This beam ties two arm posts of a cargo drone together, at the front or rear end of a 50 mm deep deck. Take x from the craft's middle, y outward from the line through the posts, z from the beam's underside.

The posts are 42 mm in diameter at x = ±305. Two M6 screws, driven along +y at z = 19 and 31, hold each one in the beam. At peak thrust each brings in 517 N m, of which 491 bends the beam upright and 162 twists it. Side rails, 2 mm channels with outer faces at x = ±275, run up to the beam; their flanges can lap it for 46 mm inward. Skins of 1 mm are fastened above and below. A bulkhead stands against y = 30. A 10 mm charging cable passes through at x = ±176, mid height.

Electronics come to y = -18 between the rails. The body's edge limits the ends to x = ±338, and to ±332 above z = 40. 240 a year.

Each end needs a deep, accurate eye for a post, and the middle only needs flanges and a web. At 240 a year I mill that from 6061-T6 bar rather than pay for a forging die.

The eyes are 60 mm wide round a 42 mm bore, leaving 9 mm of wall. A step at each outer top corner keeps clear of the body, and leaves 5 mm of wall there. Between the rails the beam narrows to 30 mm and is pocketed to a 2.5 mm web and 3 mm flanges. At the skin fasteners' holes that section has about 3,900 mm³, so 491 N m gives 126 MPa even if the skins carried nothing.

Where the rails lap, the flanges start at 6.5 mm and are cut back 2 mm, so rail and beam finish level under the skins. Rivets there and two M6 threads in each eye's flank take the twist. Four ribs, 10 mm wide, hold M5 threads for the bulkhead. The cable holes are 24 mm, for grommets.

The model, in build123d:

```python
"""Cross beam, as it stands at the rear. The origin is the craft's: the line through the posts is at Y = 625, and the beam's underside at Z = 560."""

from build123d import *

DECK_Z = 560
BEAM_H = 50
POST_X = 305
POST_Y = 625
BEAM_W, BEAM_WAIST, BEAM_FLANGE, BEAM_WEB, WAIST_R, EYE_STEP = 60, 30, 3, 2.5, 4, (4, 10)  # the step in each eye's top clears the body's edge
BEAM_RIBS, RIB_W, POCKET_R, SEAT_CHAMFER, BEAM_THREAD = (-222, -88, 88, 222), 10, 6, 0.8, 12
BEAM_FACE = POST_Y + BEAM_W / 2  # the bulkheads are screwed to it
BEAM_INNER, EYE_FACE = BEAM_FACE - BEAM_WAIST, BEAM_FACE - BEAM_W
FLOOR_Z, MID_Z = DECK_Z + BEAM_H, DECK_Z + BEAM_H / 2
RAIL_T = 2
TAB_PITCH = 22
RAIL_X = POST_X - BEAM_W / 2
LAP_W = 46
LAP_FLANGE = 6.5
LAP_RIVETS, WEB_SCREW_Y = [(14 + 8 * k, BEAM_INNER + 8 + 13 * (k % 2)) for k in range(4)], EYE_FACE + 9
BEAM_PITCH = 44
BEAM_LINE = BEAM_INNER + 12
BEAM_ROW = [BEAM_PITCH * (k + 0.5) for k in range(-5, 5)]
DECK_X = RAIL_X - 2 * RAIL_T
SKIN_RIVET_HOLE = 4.1
CLINCH_HOLE = {3: 4.2, 4: 5.4, 5: 6.4, 6: 8.7}
CLEAR, PITCH = {3: 3.4, 4: 4.5, 5: 5.5, 6: 6.6, 8: 9}, {3: 0.5, 4: 0.7, 5: 0.8, 6: 1, 8: 1.25}
GROMMET_D = 24
CHARGE_HOLE_X = 176
POST_SEAT = 42
POST_SCREWS = (MID_Z - 6, MID_Z + 6)  # at mid height, where the post doesn't pry the eye


def block(x, y, z):
    return Solid.make_box(x[1] - x[0], y[1] - y[0], z[1] - z[0], Plane((x[0], y[0], z[0])))


UP, DOWN = Vector(0, 0, 1), Vector(0, 0, -1)


def holes(d, points, way, depth):
    add([Solid.make_cylinder(d / 2, depth, Plane(p, z_dir=way)) for p in points], mode=Mode.SUBTRACT)


def tapped(d, points, way, depth):
    """Blind threads, drilled three pitches deeper."""
    holes(d, points, way, depth)
    holes(round(d - PITCH[d], 1), points, way, depth + 3 * PITCH[d])


def at_z(points, z):
    return [(x, y, z) for x, y in points]


def outline(points, radius=0.0):
    face = Face(Wire.make_polygon([(x, y, 0) for x, y in points]))
    face = face if face.normal_at().Z > 0 else -face
    return face.fillet_2d(radius, face.vertices()) if radius else face


def window(x, y, radius):
    return outline([(x[0], y[0]), (x[1], y[0]), (x[1], y[1]), (x[0], y[1])], radius)


BEAM_POCKETS = [((a + RIB_W / 2, b - RIB_W / 2), BEAM_FLANGE) for a, b in zip(BEAM_RIBS, BEAM_RIBS[1:])]  # its ends, and the flange that it leaves
BEAM_POCKETS += [(sorted((s * (BEAM_RIBS[-1] + RIB_W / 2), s * DECK_X)), LAP_FLANGE) for s in (-1, 1)]
TAB_Z = (MID_Z - TAB_PITCH / 2, MID_Z + TAB_PITCH / 2)
LAP_SEATS = [sorted((s * (RAIL_X - LAP_W - 1), s * DECK_X)) for s in (-1, 1)]
LAP_HOLES = [(s * (RAIL_X - x), y) for s in (-1, 1) for x, y in LAP_RIVETS]
BEAM_HOLES, BEAM_HALF = [(x, BEAM_LINE) for x in BEAM_ROW], POST_X + BEAM_W / 2

# The rear beam, from post to post
with BuildPart() as beam:
    with BuildSketch(Plane.XY.offset(DECK_Z)):
        with Locations((0, POST_Y)):
            SlotCenterToCenter(2 * POST_X, BEAM_W)
        add(window((-RAIL_X, RAIL_X), (0, BEAM_INNER), WAIST_R), mode=Mode.SUBTRACT)
    extrude(amount=BEAM_H)
    with BuildSketch(Plane.XZ.offset(-BEAM_INNER)):
        add([window(x, (DECK_Z + flange, FLOOR_Z - flange), POCKET_R) for x, flange in BEAM_POCKETS])
    extrude(amount=BEAM_WEB - BEAM_WAIST, mode=Mode.SUBTRACT)
    add([block(x, (0, BEAM_FACE), z) for x in LAP_SEATS for z in ((DECK_Z, DECK_Z + RAIL_T), (FLOOR_Z - RAIL_T, FLOOR_Z))], mode=Mode.SUBTRACT)
    holes(POST_SEAT, [(x, POST_Y, DECK_Z) for x in (-POST_X, POST_X)], UP, BEAM_H)
    chamfer([e for e in beam.edges().filter_by(GeomType.CIRCLE) if abs(e.radius - POST_SEAT / 2) < 0.01 and abs(e.center().Z - DECK_Z) < 0.01], SEAT_CHAMFER)
    for s in (-1, 1):
        add(block(sorted((s * (BEAM_HALF - EYE_STEP[0]), s * (BEAM_HALF + 1))), (EYE_FACE, BEAM_FACE), (FLOOR_Z - EYE_STEP[1], FLOOR_Z)), mode=Mode.SUBTRACT)
        holes(CLEAR[6], [(s * POST_X, EYE_FACE, z) for z in POST_SCREWS], (0, 1, 0), BEAM_W / 2)
        holes(GROMMET_D, [(s * CHARGE_HOLE_X, BEAM_FACE, MID_Z)], (0, -1, 0), BEAM_WEB)
        tapped(6, [(s * RAIL_X, WEB_SCREW_Y, z) for z in TAB_Z], (s, 0, 0), BEAM_THREAD)
    tapped(5, [(x, BEAM_FACE, MID_Z) for x in BEAM_RIBS], (0, -1, 0), BEAM_THREAD)
    holes(SKIN_RIVET_HOLE, at_z(LAP_HOLES, DECK_Z), UP, BEAM_H)
    holes(SKIN_RIVET_HOLE, at_z(BEAM_HOLES, DECK_Z), UP, BEAM_FLANGE)
    holes(CLINCH_HOLE[5], at_z(BEAM_HOLES, FLOOR_Z), DOWN, BEAM_FLANGE)

result = beam.part
```
